At each end of its stroke, a slide's carriage meets a fixed M8 bolt with a flat tip, and this part softens the blow. It sits in a blind pocket in the carriage, 10 mm across and 10 mm deep, level with the carriage's end. The moving mass brings 0.59 J at 400 mm/s, and the frame behind the bolt yields about 0.1 mm. From first contact the carriage has 1 mm before it hits the end plate. The force should stay well below the 4,000 N for which bolt and plate are proved. It is struck about 15 times a minute in a hall at -10 to 50 °C. Two go into each slide, which makes 6,000 a year.

With under 1 mm to stop in, a soft rubber would bottom out, so I choose a hard urethane, 75 Shore D, injection moulded. The heat sets the grade, for below 1.3 kN/mm the carriage hits the plate. At 65 Shore D I estimate 1.6 kN/mm at room temperature, but such a urethane can easily lose a third of its stiffness by 50 °C, which leaves 1.1 kN/mm and takes 1.1 mm to stop. At 75 Shore D it is about twice as stiff, 3.2 kN/mm, and with half of that lost at 50 °C it still has 1.6 kN/mm: it gives 0.8 mm at about 1,300 N and takes 0.5 J, and the frame takes the rest, so the carriage stops in 0.9 mm. At room temperature the force is about 1,700 N. It will be stiffer in the cold: at three times its room-temperature stiffness, 9.6 kN/mm, the force is about 2,600 N. These stiffnesses are estimates, so the order asks for at least 1.6 kN/mm at 50 °C. The first mouldings must be measured for that, and their force at -10 °C against the 4,000 N. Life is still to be tested.

The foot is 10.2 mm across and 2.5 mm long, a press fit in the pocket. A flat 0.3 mm deep on its side lets trapped air out. Above the foot the body drops to 9.5 mm with 1° of draft, which leaves room to bulge. A core 2.5 mm wide runs 7 mm up from the foot and leaves 3 mm of solid urethane under the bolt.

The model, in CadQuery:

```python
"""Bumper, urethane of 75 Shore D, at least 1.6 kN/mm at 50 °C. It stands on its pocket's floor at z = 0."""

import math
import cadquery as cq

LEAD_IN = 0.5
SMALL_CHAMFER = 0.3
BUMPER_POCKET_D = 10
BUMPER_L = 10
BUMPER_FOOT = (BUMPER_POCKET_D + 0.2, 2.5)  # diameter as moulded, length
BUMPER_D = BUMPER_POCKET_D - 0.5  # above the foot, with room to bulge
BUMPER_CORE = (2.5, 7)  # diameter, depth
BUMPER_VENT = 0.3  # depth of a flat on the foot, which lets the air out of the pocket
BUMPER_DRAFT = 1

(foot_d, foot_l), (core_d, core_depth) = BUMPER_FOOT, BUMPER_CORE
slope = math.tan(math.radians(BUMPER_DRAFT))
top_r = BUMPER_D / 2 - slope * (BUMPER_L - foot_l)
vent = (
    cq.Workplane("XY")
    .box(foot_d, foot_d, foot_l, centered=(True, True, False))
    .translate((0, foot_d - BUMPER_VENT, 0))
)
bumper = (
    cq.Workplane("XZ")
    .polyline(
        [
            (core_d / 2, 0),
            (foot_d / 2 - LEAD_IN, 0),
            (foot_d / 2, LEAD_IN),
            (foot_d / 2, foot_l),
            (BUMPER_D / 2, foot_l),
            (top_r + slope * SMALL_CHAMFER, BUMPER_L - SMALL_CHAMFER),
            (top_r - SMALL_CHAMFER, BUMPER_L),
            (0, BUMPER_L),
            (0, core_depth),
            (core_d / 2 - slope * core_depth, core_depth),
        ]
    )
    .close()
    .revolve(360, (0, 0, 0), (0, 1, 0))
    .cut(vent)
)

result = bumper
```
